A lift cylinder's rod pushes up against a steel head on a stacker's mast. This part keeps the rod's end centred under that head. One per truck, 360 a year.

The datum is the head's flat underside on the rod's axis. The underside measures 76 x 74 mm and can be welded. The ground rod is 35 mm in diameter, with a 2 mm long taper at its end. It bears on the underside itself and is held by an M10 screw from above. The full thrust of up to 28.9 kN therefore goes straight into the head. Allow 0.6 kN sideways. With the mast down, the cylinder's top comes within 61 mm of the underside. The rod is fitted from below as the mast is lowered over it.

The part only has to hold the rod sideways, so a plain ring is enough. I turn it from thick S355 tube, which wastes little, and weld it to the head's underside.

The bore is 35.2 mm: 0.1 mm a side lets the rod in and still centres it. The ring is 19 mm deep, which leaves 42 mm to the cylinder when the mast is down. Spread over that depth, 0.6 kN is only about 1 MPa on the rod.

The outside is 48 mm. That gives a 6.4 mm wall, thick enough to weld at its upper edge, and leaves at least 13 mm of the head around it for the bead. A 1 mm chamfer at the mouth guides the rod in as the mast comes down, and the outer lower edge has a 2 mm chamfer.

The part in build123d (millimetres):

```python
"""Rod cup."""

from build123d import *

ROD_D = 35
CUP_D, CUP_H = 48, 19


def outline(*points, mode=Mode.ADD):
    """A polygon through its corners, whichever way round they go."""
    area = sum(a[0] * b[1] - a[1] * b[0] for a, b in zip(points, points[1:] + points[:1]))
    Polygon(*(points if area > 0 else points[::-1]), align=None, mode=mode)


def turned(*profile):
    """A half section through (radius, height) corners, for a revolve about z."""
    with BuildSketch(Plane.XZ) as section:
        outline(*profile)
    return section.sketch


bore, r = ROD_D / 2 + 0.1, CUP_D / 2
with BuildPart() as cup:
    revolve(turned((bore, 0), (bore, 1 - CUP_H), (bore + 1, -CUP_H), (r - 2, -CUP_H), (r, 2 - CUP_H), (r, 0)), Axis.Z)

result = cup.part
```
